Two steel plates, 244 mm long, 48 mm wide and 3.5 mm thick, carry the magnets of a linear motor and must be held exactly 13.5 mm apart along one edge. The magnets pull the plates together with about 1.5 kN, centred 6.5 mm beyond the plates' midline on the open side. Measured from that midline towards the closed side, fixed coils reach to 14.5 mm and the plates end at 24 mm; the part must stay between. Each plate has ten countersunk M3 holes at 19.5 mm, 25 mm apart. At 125 mm either side of mid-length, thin end plates are to be fastened with one M4 screw each, 2.75 mm below mid-height. The room is dry and clean, and 300 are made a year.

This is a spacer that resists prying. The pull acts 22 mm from the spine's inner edge, while the screws sit 4 mm behind that edge, so each of the ten carries 1,500 × 22 / 4 / 10 = 825 N. M3 threads in steel hold that.

The flux returns along the plates, not through this bar, so plain S235 is enough. It is sawn from bar and drilled, and its faces are ground, because the 13.5 mm height sets the motor's air gap. Nickel plating keeps rust away.

A width of 8 mm, from 15.5 to 23.5 mm off the midline, leaves 1 mm to the coils. The M3 threads run right through and serve both plates. The length is 250 mm, 3 mm beyond the plates at each end, so the end plates bear on the spine. Each end has an M4 thread 6 mm deep.

CAD program (FreeCAD, mm):

```python
"""Yoke spine. The origin is at its own centre, 19.5 mm from the plates' midline towards the closed side."""

import FreeCAD as App
import Part
from FreeCAD import Vector

UP = Vector(0, 0, 1)
PITCH = {2: 0.4, 2.5: 0.45, 3: 0.5, 4: 0.7, 5: 0.8, 6: 1}


def row(count, pitch):
    return [(i - (count - 1) / 2) * pitch for i in range(count)]


LENGTH = 250
HEIGHT = 45
MAGNET = (16, 35, 3.5)
AIR_GAP = 0.5
YOKE_T = 3.5
YOKE_Z = 15.5
SPINE_W = 8
COIL_T = 5.5
SPINE_H = COIL_T + 2 * (AIR_GAP + MAGNET[2])
SPINE_XS = row(10, 25)
COIL_Z = YOKE_Z + YOKE_T + SPINE_H / 2
LEG_SCREW_Z = -22


def drill(part, points, out, m, depth, through=False):
    """Cuts a pattern of threads in the part; a blind thread is drilled two pitches deeper."""
    tools = []
    for p in points:
        tools.append(Part.makeCylinder(m / 2, depth, p, out * -1))
        if not through:
            tools.append(Part.makeCylinder((m - PITCH[m]) / 2, depth + 2 * PITCH[m], p, out * -1))
    return part.cut(tools)


spine = Part.makeBox(LENGTH, SPINE_W, SPINE_H, Vector(-LENGTH / 2, -SPINE_W / 2, -SPINE_H / 2))

# yoke plates
spine = drill(spine, [Vector(x, 0, SPINE_H / 2) for x in SPINE_XS], UP, 3, SPINE_H, through=True)

# end plate
for s in (-1, 1):
    spine = drill(spine, [Vector(s * LENGTH / 2, 0, HEIGHT + LEG_SCREW_Z - COIL_Z)], Vector(s, 0, 0), 4, 6)

result = spine.removeSplitter()
Part.show(result)
```
